A horizontal drilling machine for wood has a fixed iron table. At its left end, a holder grips the rod of a length stop, against which boards are pushed.

- Datum: midway between two M8 threads in the table's upright left face, 20 mm apart one above the other, 12 mm deep.
- The rod is 20 mm thick. Its axis is square to that face, level with the datum and 32 mm behind it. It points outward; the table closes its inner end.
- The table top is 26 mm above the datum. Nothing may rise above it, except a hand control behind the table's working surface, which ends 17 mm behind the datum.
- The operator slides, sets and locks the rod by hand, without tools.
- The locked rod resists a push of 100 N along its length.
- Indoors, in wood dust.
- 300 a year.

The holder must grip a plain rod without marking it and release it by hand. A slit clamp does this in one piece, where a set screw would dent the rod.

I mill it from 6061-T6 bar, 40 x 82 x 45 mm. The height leaves the top 3.5 mm below the table, so boards pass over it. The 20 mm bore runs through the full 40 mm width, for a long grip. A 2 mm slit runs from the bore to the rear end. A 6.6 mm hole above it and an M6 thread below it take a bought clamping lever. The metal over the bore is 12.5 mm thick and closes by hundredths of a millimetre at most, so the bore must fit the rod closely. The 100 N hold is to be tested.

The two M8 screws sit in 14 mm counterbores, 10 mm deep, so their heads do not stand out where boards and hands pass.

CAD program (OpenSCAD, mm):

```openscad
// Left stop block. x points toward the table, y to the rear, z up; the brief's datum is at (20, 18, 0).

$fn = 96;
eps = 0.01;

STOP_W = 40;
STOP_L = 82;
STOP_H = 45;
STOP_SCREWS = [[18, -10], [18, 10]]; // [y, z]
STOP_ROD_Y = 50;
STOP_LEVER_Y = 72;
STOP_SLIT = 7;

side = -1;

// Hole from z = 0 downward, open at the top
module hole(d, depth) {
    translate([0, 0, -depth])
        cylinder(d = d, h = depth + eps);
}

module cbore_hole(d, cbore_d, cbore_depth, depth) {
    hole(d, depth);
    hole(cbore_d, cbore_depth);
}

// Places children on the outer side, with z pointing out of the block
module on_outer_side(y, z) {
    translate([side * STOP_W / 2, y, z])
        rotate([0, side * 90, 0])
            children();
}

module slit() {
    translate([-STOP_W, STOP_ROD_Y, STOP_SLIT])
        cube([2 * STOP_W, STOP_L - STOP_ROD_Y + eps, 2]);
}

module stop() {
    difference() {
        translate([-STOP_W / 2, 0, -STOP_H / 2])
            cube([STOP_W, STOP_L, STOP_H]);

        // Screws and rod, from the outer side
        for (p = STOP_SCREWS)
            on_outer_side(p[0], p[1])
                cbore_hole(9, 14, 10, STOP_W + eps);
        on_outer_side(STOP_ROD_Y, 0)
            hole(20, STOP_W + eps);

        // Blind holes in the front
        for (p = STOP_SCREWS)
            translate([0, 0, p[1]])
                rotate([90, 0, 0])
                    hole(6.5, 6);

        slit();

        // Clamping lever: clearance above the slit, thread below
        translate([0, STOP_LEVER_Y, STOP_SLIT]) {
            translate([0, 0, eps])
                cylinder(d = 6.6, h = STOP_H);
            hole(6, 12);
            // Blind threads, drilled two pitches deeper.
            hole(5, 12 + 2 * 1);
        }
    }
}

stop();
```
